Each side of a robot's base has a machined pad where a carrying fixture can be bolted on for transport. Once the robot stands in its cell, the pad and its threads need a cover that a fitter can take off again. The pad's face is 101 by 21 mm with fully round ends, cast at the edges and milled flat. Two M6 threads, 11 mm deep, lie on its long axis, 40 mm to either side of the centre. There is no load beyond knocks, and the air is ordinary workshop air. Both sides get one, so we need 1,600 a year.

A flat cover with two holes needs no more than a laser-cut blank. I take 3 mm DC01, deburred and painted: stiff enough to shrug off knocks.

The bar is 102 by 22 mm with round ends, so it overhangs the pad by 0.5 mm all round and hides the cast edge.

Two 6.6 mm holes, 80 mm apart, use the fixture's own threads, so the base needs no extra ones. M6x12 screws reach 9 mm into them through the 3 mm sheet. The blank is symmetrical and fits either side of the base.

CAD program (FreeCAD, mm):

```python
"""Side bar."""

import FreeCAD as App
import Part
from FreeCAD import Vector

CLEARANCE = {3: 3.4, 4: 4.5, 5: 5.5, 6: 6.6, 12: 13.5}
BAR_SIZE = (102, 22, 3)
BAR_HOLES = 80


def bar_outline():
    x, r = (BAR_SIZE[0] - BAR_SIZE[1]) / 2, BAR_SIZE[1] / 2
    edges = [
        Part.LineSegment(Vector(-x, -r, 0), Vector(x, -r, 0)).toShape(),
        Part.Arc(Vector(x, -r, 0), Vector(x + r, 0, 0), Vector(x, r, 0)).toShape(),
        Part.LineSegment(Vector(x, r, 0), Vector(-x, r, 0)).toShape(),
        Part.Arc(Vector(-x, r, 0), Vector(-x - r, 0, 0), Vector(-x, -r, 0)).toShape(),
    ]
    return Part.Face(Part.Wire(edges))


BAR_SCREWS = [(s * BAR_HOLES / 2, 0) for s in (-1, 1)]

plate = bar_outline().extrude(Vector(0, 0, BAR_SIZE[2]))
for x, y in BAR_SCREWS:
    plate = plate.cut(Part.makeCylinder(CLEARANCE[6] / 2, BAR_SIZE[2] + 2, Vector(x, y, -1)))

result = plate
Part.show(result)
```
